We need the upper cover of a colour sensor. Datum: x runs back from the front face, y is across, and z = 0 is the optical height.

The lower body ends at z = 2 and is 23 mm wide. It brings both end walls. The front one is 1.4 mm thick and fits inside the cover, 1.5 mm in from the outline. The rear one starts at x = 41.6 and shows the outline to match: 23 mm wide, top at z = 11.5, 4 mm corner radii.

The circuit board's top is at z = -6.5. Two 2.2 mm tapping screws come up through it at x = 21, y = ±6.5, and must clamp it.

Lamp and receiver, 5 mm across, lie at y = ±3.8 and reach from x = 6.5 back to their holders at x = 15; no direct light may pass between them. Two lenses sit in the front wall. Their flanges, 7.4 mm across but with flats that face each other at y = ±0.7, end at x = 2.4 and their domes at x = 5.9. The cover must keep them from backing out. 150,000 a year.

With both end walls on the body, the cover can be a plain channel, open at its ends and drawn straight off its core. I mould it in ABS, 41.5 mm long with 1.4 mm walls, to the rear wall's outline.

Everything else hangs from the roof in the same direction. Two 4.4 mm bosses reach down to the board and clamp it when the screws pull up. Their 1.75 mm pilot holes are 12 mm deep.

A 1 mm partition runs along the middle from just behind the front wall to x = 15, and down to z = -3. It keeps the lamp's light from the receiver, stands about 0.8 mm clear of each and ends where their holders begin. A cross rib 0.05 mm behind the lens flanges keeps them seated. A short thickening of the partition stands just behind the domes and backs them up near the axis. No feature needs a slide.

The part in FreeCAD (millimetres):

```python
"""Sensor hood."""

import math
import FreeCAD as App
import Part
from FreeCAD import Vector

DRAFT, BORE_DRAFT = 1, 0.6
BOSS_D = 4.4
PILOT_D = 1.75
SENSOR_L, SENSOR_W, SENSOR_WALL, SENSOR_R = 43, 23, 1.4, 4
SENSOR_SPLIT = 2
SENSOR_TOP = 11.5
SENSOR_SCREWS = [(21, -6.5), (21, 6.5)]
SENSOR_BOARD, SENSOR_BOARD_Z = (35, 19, 1.2), -7.7
LENS_D, LENS_Y, LENS_FLANGE, OPTIC_X = 6, 3.8, 1, 15
LENS_R, BAFFLE_T = 8.5, 1  # both lenses are cut from one sphere on the sensor's axis, so their beams cross 10 mm ahead


def drafted_oblong(x0, x1, y0, y1, z0, z1, angle=DRAFT):
    """The oblong, true to size at z0, drawn to z1 with draft."""
    d = (z1 - z0) * math.tan(math.radians(angle))
    # makeWedge tapers along y, so the block is stood up onto z
    wedge = Part.makeWedge(x0, z0, -y1, -y1 + d, x0 + d,
                           x1, z1, -y0, -y0 - d, x1 - d)
    return wedge.rotated(Vector(0, 0, 0), Vector(1, 0, 0), 90)


def drafted_discs(d, centres, z0, z1, angle=DRAFT):
    """Discs, true to size at z0, drawn to z1 with draft."""
    r1 = d / 2 - (z1 - z0) * math.tan(math.radians(angle))
    return [Part.makeCone(d / 2, r1, z1 - z0, Vector(x, y, z0)) for x, y in centres]


HOOD_L = SENSOR_L - SENSOR_WALL - 0.1
LENS_TOP = LENS_FLANGE + 0.1 + LENS_R - math.sqrt(LENS_R ** 2 - (LENS_Y + LENS_D / 2) ** 2)


def sensor_hood(inset, x0, x1):
    top = SENSOR_TOP - inset
    body = drafted_oblong(x0, x1, inset - SENSOR_W / 2, SENSOR_W / 2 - inset, SENSOR_SPLIT, top)
    # the two long edges of the top
    edges = [e for e in body.Edges
             if all(abs(v.Z - top) < 1e-5 for v in e.Vertexes)
             and abs(e.Vertexes[0].Y - e.Vertexes[1].Y) < 1e-5]
    return body.makeFillet(SENSOR_R - inset, edges)


end = SENSOR_BOARD_Z + SENSOR_BOARD[2]
hood = sensor_hood(0, 0, HOOD_L)
hood = hood.cut(sensor_hood(SENSOR_WALL, -1, SENSOR_L + 1))

# A baffle between lamp and receiver clocks both lenses by their flats; two ribs across it keep them in their seats.
top, flange = SENSOR_WALL + LENS_TOP + 0.05, SENSOR_WALL + LENS_FLANGE + 0.05
baffle = [
    drafted_oblong(top, top + 1, -1.5, 1.5, -LENS_D / 2, SENSOR_TOP - 1, -BORE_DRAFT),
    drafted_oblong(SENSOR_WALL + 0.3, OPTIC_X, -BAFFLE_T / 2, BAFFLE_T / 2,
                   -LENS_D / 2, SENSOR_TOP - 1, -BORE_DRAFT),
]
rib = drafted_oblong(flange, flange + 1, -LENS_Y - 2, LENS_Y + 2,
                     LENS_D / 2 + 0.1, SENSOR_TOP - 1, -BORE_DRAFT)
bosses = drafted_discs(BOSS_D, SENSOR_SCREWS, end, SENSOR_TOP - 1, -0.7)
pilots = drafted_discs(PILOT_D, SENSOR_SCREWS, end, end + 12, BORE_DRAFT)

for piece in baffle + [rib] + bosses:
    hood = hood.fuse(piece)
hood = hood.removeSplitter()
for pilot in pilots:
    hood = hood.cut(pilot)

result = hood
Part.show(result)
```
